Two tail fins turn a 33.5 g quadcopter into a wind of 1 m/s, so 6,000 are needed a year. Measure x aft from a rear motor's axis and z up from the floor; the aircraft's centre is 32.5 mm ahead of that axis. The fin is glued and tied flat against the side of a landing leg, which spans about x = 3.7 to 7.2 and reaches z = 16.5. This plane passes 1.5 mm beside the axis, and a round motor sleeve 8.7 mm in diameter stands on the axis. The propeller sweeps a radius of 22.5 mm between z = 25.7 and 29. The fin may reach x = 90 and z = 50, must stay off the floor, and should add as little weight at the tail as it can.

A flat vane turns the aircraft best when its area is far aft, so the outline is a shallow boom with a tall vane behind it.

The boom is 8.5 mm deep and starts at x = 4.4, just clear of the round sleeve, which reaches x = 4.1 in this plane. It passes under the propeller. The vane rises from x = 40.5 to a top at z = 33.8 and ends at x = 71. At blade height its edge is 22 mm outside the disc. The lower edge is 5.7 mm above the floor, and the rear heel slopes up.

PET film 0.4 mm thick gives about 1,100 mm² × 0.4 × 1.38 mg/mm³ = 0.6 g. A 1 m/s crosswind puts about 0.6 mN on the vane, which moves its far end by less than 0.5 mm.

Die-cutting suits a flat outline in film. A 7 mm radius where the boom meets the vane avoids a sharp corner from which the film could tear.

The part in FreeCAD (millimetres):

```python
"""Fin, drawn lying flat: x runs aft from the motor's axis, y is the height above the floor (the brief's z), and z is the film's thickness."""

import math

import FreeCAD as App
import Part
from FreeCAD import Vector

FIN_T = 0.4
FIN_ROOT, FIN_END, BOOM_Z, BOOM_TOP, FIN_TOP = 4.4, 71, 5.7, 14.2, 33.8
FIN_KNEE, FIN_SHOULDER, FIN_KNEE_R, FIN_SHOULDER_R = 40.5, 46.5, 7, 9
FIN_HEEL, FIN_HEEL_R = (69, 13.5), 1.5


def fin_corners():
    """The fin's outline: x, y and the radius at each corner."""
    return [(FIN_ROOT, BOOM_Z, 0.5), (FIN_HEEL[0], BOOM_Z, FIN_HEEL_R), (FIN_END, FIN_HEEL[1], 20), (FIN_END, FIN_TOP, 0.5),
            (FIN_SHOULDER, FIN_TOP, FIN_SHOULDER_R), (FIN_KNEE, BOOM_TOP, FIN_KNEE_R), (FIN_ROOT, BOOM_TOP, 0.5)]


def rounded_outline(corners):
    """A closed wire through the corners, each rounded to its radius."""
    points = [Vector(x, y, 0) for x, y, _ in corners]
    arcs = []
    for i, (_, _, radius) in enumerate(corners):
        corner = points[i]
        back = (points[i - 1] - corner).normalize()
        ahead = (points[(i + 1) % len(points)] - corner).normalize()
        half = back.getAngle(ahead) / 2
        setback = radius / math.tan(half)
        inward = (back + ahead).normalize()
        middle = corner + inward * (radius / math.sin(half) - radius)
        arcs.append((corner + back * setback, middle, corner + ahead * setback))

    edges = []
    for i, (start, middle, end) in enumerate(arcs):
        edges.append(Part.Arc(start, middle, end).toShape())
        edges.append(Part.LineSegment(end, arcs[(i + 1) % len(arcs)][0]).toShape())
    return Part.Wire(edges)


outline = rounded_outline(fin_corners())
fin = Part.Face(outline).extrude(Vector(0, 0, FIN_T))

result = fin
Part.show(result)
```
